- This bracket holds the moving end of an energy chain on a stage's carriage. The chain brings cables and hoses.
- Motion: 320 mm of level travel at up to 200 mm/s, with 5 m/s² of acceleration.
- Carriage: flat top, with two M4 threads 16 apart along the travel, 10 in from its left edge.
- Chain: 27 wide, bend radius 40. It runs parallel to the carriage's edge, its middle 16 outside that edge.
- Chain's end piece: 24 along the travel, 22 across, with two M3 screws 16 apart on the chain's middle line. It sits on top of the bracket.
- Chain's fixed end: its seat is 62 below the carriage's top.
- Load: take 20 N down at the chain's middle, for chain, cables and their stiffness.
- Clean room air; nothing may shed dust.
- Quantity: 60 a year.

The bracket has to put the chain's end at the right height and far enough out. With a bend radius of 40, the two ends lie 80 apart. The carriage's top is 62 above the fixed end, so the bracket adds 18.

From its screws it reaches 26 outward, which puts the chain's middle 16 beyond the carriage. Half the chain is 13.5, so 2.5 mm stays free between them.

A strip of 1.5 mm DC01, 28 wide, with two square bends does this: foot, riser and a raised shelf for the end piece. It is cut by laser, folded and powder coated. The load bends it by 20 N x 16 mm = 320 N mm at the carriage's edge. Over 28 x 1.5² / 6 = 10.5 mm³, that is 30 MPa.

The foot has two 4.5 holes for the M4 screws. The shelf has two M3 threads, three turns each, so no nuts hang below it beside the moving carriage.

The part in CadQuery (millimetres):

```python
"""Y chain bracket."""

import cadquery as cq

CLEAR = {2: 2.4, 2.5: 2.9, 3: 3.4, 4: 4.5, 5: 5.5, 6: 6.6, 8: 9, 10: 11}
SHEET = 1.5
Y_CHAIN_RISE = 18
CHAIN_REACH = 26
CHAIN_FEET = [(-8, 0), (8, 0)]


def chain_bracket(rise):
    face = [(CHAIN_REACH + 12, rise - SHEET), (11, rise - SHEET), (11, 0), (-7, 0)]
    back = [(-7, SHEET), (11 - SHEET, SHEET), (11 - SHEET, rise), (CHAIN_REACH + 12, rise)]
    bracket = cq.Workplane("YZ").polyline(face + back).close().extrude(14, both=True)

    # Square bends: inside radius SHEET, outside radius 2 * SHEET
    for (y, z), radius in [
        (face[1], SHEET),
        (back[1], SHEET),
        (face[2], 2 * SHEET),
        (back[2], 2 * SHEET),
    ]:
        bracket = bracket.edges(cq.selectors.NearestToPointSelector((0, y, z))).fillet(radius)

    top = cq.Workplane("XY", origin=(0, 0, rise))
    return (
        bracket
        .copyWorkplane(top)
        .pushPoints(CHAIN_FEET)
        .hole(CLEAR[4])
        .copyWorkplane(top)
        .pushPoints([(x, y + CHAIN_REACH) for x, y in CHAIN_FEET])
        .hole(3)
    )


result = chain_bracket(Y_CHAIN_RISE)
```
